Each pump spindle has an M8×1 thread at either end, and the same nut must serve both; that makes 400 a year. The spindle runs at 54,000 rpm in vacuum, so no ordinary thread grease is allowed, and the shaft is hardened stainless steel.

Measured from the clamped face: at the top the nut presses on a 16 mm aluminium boss with a 9.5 mm bore and is tightened to 12 N m. At the bottom it presses on a bearing's inner race, 14.6 mm outside, at 6 N m; the outer race beside it stands still. There a fixed plate with a 22.4 mm hole lies between 1.2 and 3.2 mm, and a cover at 9 mm. The lower nut is also the only place where the spindle's balance can be corrected at that end, with M3 set screws 3 mm long.

Stainless on stainless seizes when dry, so this 304 nut is silver plated, 5 µm thick. At 12 N m it gives roughly 12/(0.2 × 0.008) = 7.5 kN.

It is turned, and its hexagon is milled 18 mm across flats. The corners measure 20.8 mm and clear the fixed plate by 0.8 mm. The height is 8 mm, 1 mm short of the cover.

A nose of 14 mm diameter and 1 mm height touches only the inner race and holds the hexagon off the outer one. On the aluminium boss it presses with 7,500/83 = 90 MPa, which a strong alloy carries. The nose is faced in the same chucking as the thread, so the nut doesn't bend the shaft.

Six M3 holes on a 7 mm radius, near the hexagon's corners, take the balancing screws. They are threaded 4 mm deep and drilled to 5.5 mm, so the clamped face stays whole.

CAD program (build123d, mm):

```python
"""Shaft nut. Stands on its nose, which is faced in one chucking with the thread."""

from collections import namedtuple
from math import cos, radians, sin, tan
from build123d import *

Thread = namedtuple("Thread", "d pitch depth drill drill_depth")  # a blind tapped hole
BLIND_M3 = Thread(3, 0.5, 4, 2.5, 5.5)
NUT_D = 8
NUT_H = 8
NUT_AF = 18
NUT_NOSE_D = 14
NUT_NOSE_H = 1
NUT_TRIM_R = 7
ROTOR_TRIM_R = 17


def section(profile):
    """Half section through the axis, from (radius, height) corners."""
    return Face(Wire.make_polygon([(r, 0, z) for r, z in profile]))


def ring(inner, outer, low, high):
    return section([(inner, low), (outer, low), (outer, high), (inner, high)])


def bore(plane, d, depth, places=((0, 0),)):
    """Flat-bottomed holes into the part being built."""
    with BuildSketch(plane, mode=Mode.PRIVATE) as holes:
        with Locations(*places):
            Circle(d / 2)
    extrude(holes.sketch, amount=-depth, mode=Mode.SUBTRACT)


def tapped(plane, thread, places=((0, 0),)):
    bore(plane, thread.drill, thread.drill_depth, places)
    bore(plane, thread.d, thread.depth, places)


def circle_of(radius, angles):
    return [(radius * cos(radians(a)), radius * sin(radians(a))) for a in angles]


NUT_TRIM_HOLES, ROTOR_TRIM_HOLES = (circle_of(r, range(0, 360, 60)) for r in (NUT_TRIM_R, ROTOR_TRIM_R))


def hexagon(across_flats, low, high, mode=Mode.ADD):
    with BuildSketch(Plane.XY.offset(low), mode=Mode.PRIVATE) as flats:
        RegularPolygon(across_flats / 2, 6, major_radius=False)
    extrude(flats.sketch, amount=high - low, mode=mode)
    if mode == Mode.ADD:
        r = across_flats / 2 - 0.2
        revolve(section([(r, high), (r + 3, high), (r + 3, high - 3 * tan(radians(30)))]), Axis.Z, mode=Mode.SUBTRACT)


with BuildPart() as nut:
    hexagon(NUT_AF, NUT_NOSE_H, NUT_H)
    revolve(ring(0, NUT_NOSE_D / 2, 0, NUT_NOSE_H), Axis.Z)
    Hole(NUT_D / 2)
    tapped(Plane.XY.offset(NUT_H), BLIND_M3, NUT_TRIM_HOLES)

result = nut.part
```
